- Connects a crank in a robot's shin with the heel, and so tilts the foot.
- Datum: the two ball joints' centres, 240 mm apart.
- At both ends: a bought rod end with a female M8 thread, 16 mm deep, whose face is 36 mm from its ball's centre. A 4 mm lock nut goes against it.
- The length must be adjustable when the foot is set level.
- Load: up to 3.4 kN, push and pull, changing at every step.
- A drive's drum passes beside the rod and leaves 8 mm round its axis, or 6 mm when the foot is tilted fully both ways.
- The rod is exposed to room air and to hands; 200 a year.

In push, the rod must not buckle. With 8 mm diameter and both balls taken as hinges, π² × 196,000 × 201 / 240² gives 6.8 kN, almost twice the load. So the rod can be as thick as its thread and no thicker. Bright bar of 8 mm then needs no turning along its length, only M8 threads and 0.8 mm chamfers at its ends.

It is 192 mm long, which puts 12 mm of thread into each rod end. The remaining 4 mm of each hole is room for adjustment.

The rod is of 17-4PH stainless, aged to 1,070 MPa. It needs no coating, which would also spoil the threads' fit. In pull, the thread sees 3,400 / 36.6 = 93 MPa, and the load changes between push and pull at every step. 303 stainless cuts more easily, but a cut thread in it then lasts at only about 0.85 × 240 / 2.8 = 73 MPa. In 17-4PH it lasts at about 0.85 × 535 / 3.8 = 120 MPa. The bar is bought already aged (H1025), so that no heat treatment follows the threading.

The part in OpenSCAD (millimetres):

```openscad
// Long push rod, of 17-4PH stainless aged to 1,070 MPa (H1025). M8 at both ends. Origin: its middle.

$fn = 96;

height = 240;  // height above the ankle
ROD_END_H = 36;
ROD_GRIP = 12;
ROD_D = 8;
chamfer = 0.8;

half = height / 2 - ROD_END_H + ROD_GRIP;

rotate_extrude()
    polygon([
        [0, -half],
        [ROD_D / 2 - chamfer, -half],
        [ROD_D / 2, -half + chamfer],
        [ROD_D / 2, half - chamfer],
        [ROD_D / 2 - chamfer, half],
        [0, half]
    ]);
```
